- Carries a 230 mm drone propeller and its drive wheel, at up to 5,000 rpm.
- Datum: underside of the lower bearing, z up.
- Bearings: 3 mm bore, 2.5 wide, at z 0 to 2.5 and 18.2 to 20.7; inner rings 4.2 mm across. The floor is 2.2 mm below the datum.
- Wheel: pressed on from above. Its bore is 2.97 mm with a flat 1.1 mm from the axis, but fully round for the first 0.4 mm. Its foot must stop at z 20.95, clear of the bearing.
- Propeller: 3.1 mm bore from z 33.5 to 48.6, driven by a 1.2 × 8 mm cross pin at z 47, square to the flat. The cap above leaves room to z 55.
- Loads: 2.6 N upward, 56 mN·m, and knocks on the blades in crashes. Outdoor damp.
- 160,000 a year.

A head at the lower end takes the lift directly: 4.2 mm across and 1 mm thick, it bears on the inner ring and nothing else. Heading it from wire wastes almost no metal at this volume, and needs no clip or groove.

The flat does two jobs. It drives the wheel, and its lower end, 21.35 mm above the head, is the stop for the ledge in the wheel's bore. That leaves 0.25 mm of end play, and the press force doesn't reach the balls. The flat starts above the upper bearing, so both bearings sit on full round. It runs on to the top, at z 50.

The cross hole is 1.25 mm. The flat leaves room for a 2.6 mm circle, so torsion away from the hole is about 16 × 56/(π × 2.6³) = 16 MPa, and crashes matter more than torque. I therefore use 420 stainless, hardened against bending and then ground for the bearings.

CAD program (build123d, mm):

```python
"""Rotor shaft. Hardened; the head carries the rotor's thrust into the lower bearing.

The brief's datum, the underside of that bearing, lies at z -9 here.
"""

from build123d import *

TUBE_BOTTOM_Z = -9
TUBE_TOP_Z = 11.7
GEAR_FOOT_Z = TUBE_TOP_Z + 0.25
GEAR_MOUTH_L = 0.4  # the bore is round up to the ledge where its flat begins
SHAFT_D, SHAFT_HEAD_D, SHAFT_HEAD_H, SHAFT_TOP_Z = 3, 4.2, 1, 41
SHAFT_FLAT, SHAFT_FLAT_Z, SHAFT_CHAMFER = 1.1, GEAR_FOOT_Z + GEAR_MOUTH_L, 0.3  # the flat lies 1.1 from the axis
CROSS_PIN_Z = 38
CROSS_HOLE_D = 1.25


def turned(outline, arc=360):
    """An outline of (radius, height), revolved about z evenly to both sides of +x."""
    with BuildPart() as shape:
        with BuildSketch(Plane.XZ):
            with BuildLine():
                Polyline(*outline, close=True)
            make_face()
        revolve(axis=Axis.Z, revolution_arc=arc)
    return shape.part.solid().rotate(Axis.Z, -arc / 2 * (arc < 360))


r, head = SHAFT_D / 2, TUBE_BOTTOM_Z - SHAFT_HEAD_H
with BuildPart() as shaft:
    add(turned([(0, head), (SHAFT_HEAD_D / 2 - 0.2, head), (SHAFT_HEAD_D / 2, head + 0.2), (SHAFT_HEAD_D / 2, TUBE_BOTTOM_Z), (r, TUBE_BOTTOM_Z),
                (r, SHAFT_TOP_Z - SHAFT_CHAMFER), (r - SHAFT_CHAMFER, SHAFT_TOP_Z), (0, SHAFT_TOP_Z)]))
    with Locations((SHAFT_FLAT, 0, SHAFT_FLAT_Z)):
        Box(SHAFT_D, SHAFT_D, SHAFT_TOP_Z, align=(Align.MIN, Align.CENTER, Align.MIN), mode=Mode.SUBTRACT)
    with Locations(Plane.YZ):
        with Locations((0, CROSS_PIN_Z)):
            Hole(CROSS_HOLE_D / 2, SHAFT_D)

result = shaft.part
```
